One plate ties a robot's two uprights together and carries its floor camera, power board and wheel drive, under 1 kg in all. 400 a year, in a dusty hall.

Datum: turning centre, at the plate's underside; x forward, y left.
- Uprights: facing sides at x ±76, with 4.5 holes at y -15 and 66, z 12, screwed from outside.
- Camera: hangs beneath, M3 threads on a 20 square at the centre.
- Power board: 140 x 90, centred at y 1, its underside at z 10; M3 holes at x ±65, y -39 and 41, and at (-35, -13) and (39, 31).
- Wheel drive: 124 x 60, centred at y 120; M4 threads 100 x 40 apart; sheds its heat through its base.
- Harness: two bundles come up between board and drive, each in a 26 grommet.
- The uprights' foot screws, at x ±51, y ±62 far below, are driven from above with this plate in place.
- The tray's tie bar: 22.2 round, runs along x past the plate's right edge. At rest its axis is at y -59.7, z 5; as the tray tilts it swings up and away to the right.

Everything hangs on or stands on one level, so the part is a tray with two upturned sides. Aluminium 5052, 1.9 mm thick, is laser-cut and bent twice. It is light, and spreads the heat of the wheel drive, which is screwed flat to it.

The sides are 20 high and lie against the uprights. Each takes two clinched M4 nuts, since no hand reaches inside once the board is in. They also stiffen the floor. Between them 148 mm remains, 4 mm clear each side of the board.

The floor runs from y -46 to 150. It stops at -46, which leaves 2.6 mm to the tie bar at rest. There the bar lies over the foot screws at y -62, so it is swung up before a driver passes the floor's edge to them. The screws at y 62 are reached through the grommet holes, set at x ±52, y 62, between the board's edge at 46 and the drive's at 90. Six 4.2 holes take pressed standoffs for the board.

CAD program (build123d, mm):

```python
"""Shelf. z is counted from the hall's floor, so the plate's underside, the brief's z 0, is at 112."""

import math
from build123d import *

G14 = 1.9
CLEAR = {3: 3.4, 4: 4.5, 5: 5.5, 8: 8.5}
CLINCH = {3: (4.2, 6.3, 1.5), 4: (5.4, 7.9, 2), 5: (6.4, 8.7, 2)}  # self-clinching nuts: hole, body and height
STANDOFF_D = 4.2
UPRIGHT_X = 76
SHELF_Z, SHELF_Y, SHELF_SCREWS = 112, (-46, 150), [(y, 124) for y in (-15, 66)]
GROMMET_AT, GROMMET_D = (52, 62), 26
CAMERA_HOLES = 20
SERVO_Y = 120
SERVO_HOLES = (100, 40)
POWER_AT = (0, 1)
POWER_HOLES = (130, 80)
POWER_PROPS = [(-35, -14), (39, 30)]


def grid(size, about=(0, 0)):
    return [(about[0] + i * size[0] / 2, about[1] + j * size[1] / 2) for i in (-1, 1) for j in (-1, 1)]


def both_ends(points):
    return [(s * x, y) for s in (1, -1) for x, y in points]


POWER_SUPPORTS = [*grid(POWER_HOLES), *POWER_PROPS]
POWER_SCREWS = [(POWER_AT[0] + x, POWER_AT[1] + y) for x, y in POWER_SUPPORTS]


def rounded(corners):
    """A face from corners (x, y) or (x, y, radius)."""
    ends = []
    for k, corner in enumerate(corners):
        at, r = Vector(*corner[:2]), corner[2] if len(corner) > 2 else 0
        u, v = ((Vector(*corners[i % len(corners)][:2]) - at).normalized() for i in (k - 1, k + 1))
        half = math.radians(u.get_angle(v)) / 2
        ends.append([at + u * (r / math.tan(half)), at + (u + v).normalized() * (r / math.sin(half) - r), at + v * (r / math.tan(half))] if r else [at])
    edges = [Edge.make_three_point_arc(*e) for e in ends if len(e) == 3]
    edges += [Edge.make_line(a[-1], b[0]) for a, b in zip(ends, ends[1:] + ends[:1]) if (a[-1] - b[0]).length > 1e-6]
    face = Face(Wire.combine(edges)[0])
    return face if face.normal_at().Z > 0 else -face


def folded(path, t):
    """The section of a sheet t thick that lies to the left of a square path, bent at one thickness inside."""
    points = [Vector(*p) for p in path]
    ways = [(b - a).normalized() for a, b in zip(points, points[1:])]
    lefts = [Vector(-w.Y, w.X) * t for w in ways]
    near, far = [path[0]], [tuple(points[0] + lefts[0])[:2]]
    for k in range(1, len(path) - 1):
        turns_left = ways[k - 1].cross(ways[k]).Z > 0
        near.append((*path[k], 2 * t if turns_left else t))
        far.append((*tuple(points[k] + lefts[k - 1] + lefts[k])[:2], t if turns_left else 2 * t))
    return rounded([*near, path[-1], tuple(points[-1] + lefts[-1])[:2], *far[::-1]])


def holes(plane, points, d, depth):
    """Holes in the piece being built, square to a plane and as deep to each side of it."""
    with Locations(*[plane.location * Pos(*p) for p in points]):
        Hole(d / 2, depth)


top = SHELF_SCREWS[0][1] + 8
with BuildPart() as shelf:
    extrude(Plane.XZ.offset(-SHELF_Y[0]) * folded([(-UPRIGHT_X, top), (-UPRIGHT_X, SHELF_Z), (UPRIGHT_X, SHELF_Z), (UPRIGHT_X, top)], G14), SHELF_Y[1] - SHELF_Y[0], dir=(0, 1, 0))
    floor = Plane.XY.offset(SHELF_Z)
    holes(floor, both_ends([GROMMET_AT]), GROMMET_D, 3)
    holes(floor, POWER_SCREWS, STANDOFF_D, 3)
    holes(floor, grid([CAMERA_HOLES] * 2), CLEAR[3], 3)
    holes(floor, grid(SERVO_HOLES, (0, SERVO_Y)), CLEAR[4], 3)
    holes(Plane.YZ, SHELF_SCREWS, CLINCH[4][0], UPRIGHT_X + 1)

result = shelf.part
```
